- Holds a 120 g camera that looks straight down at floor codes through a robot's chassis.
- Datum: centre of the chassis window, on the floor plate's top face; mm.
- Window: ±23 along the robot, ±32 across.
- Camera: 44 square, top face at height 77.3, fixed from above by two M4 screws at ±12 across.
- Floor plate: two M4 clinch nuts at 37 along, ±12 across.
- A battery begins at 46 along. Motors end at ±37 across. A plate overhead starts at height 108.
- Braking at 2 m/s²; the view must not tilt by more than 0.2 degrees.
- Dry indoor use.
- 1,000 pieces yearly.

The floor's nuts lie on one side, between window and battery, so the bracket stands there and reaches over the camera. A single strip with two bends does that: foot, post and top arm. It is 1.52 mm galvanised sheet, which needs no coating after cutting.

The foot runs from 25 to 43 mm along the robot, 2 mm clear of the window and 3 mm clear of the battery. The strip is 56 mm wide, which leaves 9 mm to each motor.

Width gives the post its stiffness. The camera's 1.2 N hangs about 26 mm from it. Over 78 mm of height, with a second moment of 56 x 1.52³ / 12 = 16 mm⁴, the post tilts about 0.04 degrees, and braking adds about 0.01. No gusset or second leg is needed. That is the tilt under load alone. Each bend is true only to about half a degree, so the camera may stand up to 1 degree off plumb, five times the limit. This error stays constant: each camera must be calibrated over a floor code once it is mounted, and its offset stored, before the robot runs. All four screws go in from above.

The part in FreeCAD (millimetres):

```python
"""Camera bracket. x runs along the robot and y across, from the window's centre; z = 0 is the ground, 26.66 below the floor plate's top face."""

import FreeCAD as App
import Part
from FreeCAD import Vector

STEEL = 2.66
THIN = 1.52
THIN_R = 1.5
CLEAR = {3: 3.4, 4: 4.5, 5: 5.5, 6: 6.6, 8: 9, 10: 11}
BASE_Z = 24
FLOOR_Z = BASE_Z + STEEL
CAMERA, CAMERA_Z, CAMERA_SCREWS, CAMERA_FOOT = 44, 104, 24, (25, 43)


def holes(part, z, spots, d, depth):
    """The part with holes that go down into it from height z."""
    tools = [Part.makeCylinder(d / 2, depth, Vector(x, y, z - depth)) for x, y in spots]
    return part.cut(tools)


def round_edges(part, spots, radius):
    """The part with fillets on the edges along y that pass through these (x, z)."""
    middles = [Vector(x, 0, z) for x, z in spots]
    edges = [e for e in part.Edges
             if any(e.CenterOfMass.distanceToPoint(m) < 0.01 for m in middles)]
    return part.makeFillet(radius, edges)


CAMERA_TAPS = [(CAMERA_FOOT[1] - 6, s * CAMERA_SCREWS / 2) for s in (1, -1)]

x0, x1 = CAMERA_FOOT[0], CAMERA_FOOT[0] + THIN
width = CAMERA + 12
outline = [
    (CAMERA_FOOT[1], FLOOR_Z),
    (x0, FLOOR_Z),
    (x0, CAMERA_Z),
    (-CAMERA / 2, CAMERA_Z),
    (-CAMERA / 2, CAMERA_Z + THIN),
    (x1, CAMERA_Z + THIN),
    (x1, FLOOR_Z + THIN),
    (CAMERA_FOOT[1], FLOOR_Z + THIN),
]
points = [Vector(x, -width / 2, z) for x, z in outline]
section = Part.Face(Part.makePolygon(points + points[:1]))
bracket = section.extrude(Vector(0, width, 0))

# inside and outside of the two bends
bracket = round_edges(bracket, [(x1, FLOOR_Z + THIN), (x0, CAMERA_Z)], THIN_R)
bracket = round_edges(bracket, [(x0, FLOOR_Z), (x1, CAMERA_Z + THIN)], THIN_R + THIN)

bracket = holes(bracket, FLOOR_Z + THIN, CAMERA_TAPS, CLEAR[4], THIN)
bracket = holes(bracket, CAMERA_Z + THIN, [(0, s * CAMERA_SCREWS / 2) for s in (1, -1)], CLEAR[4], THIN)

result = bracket
Part.show(result)
```
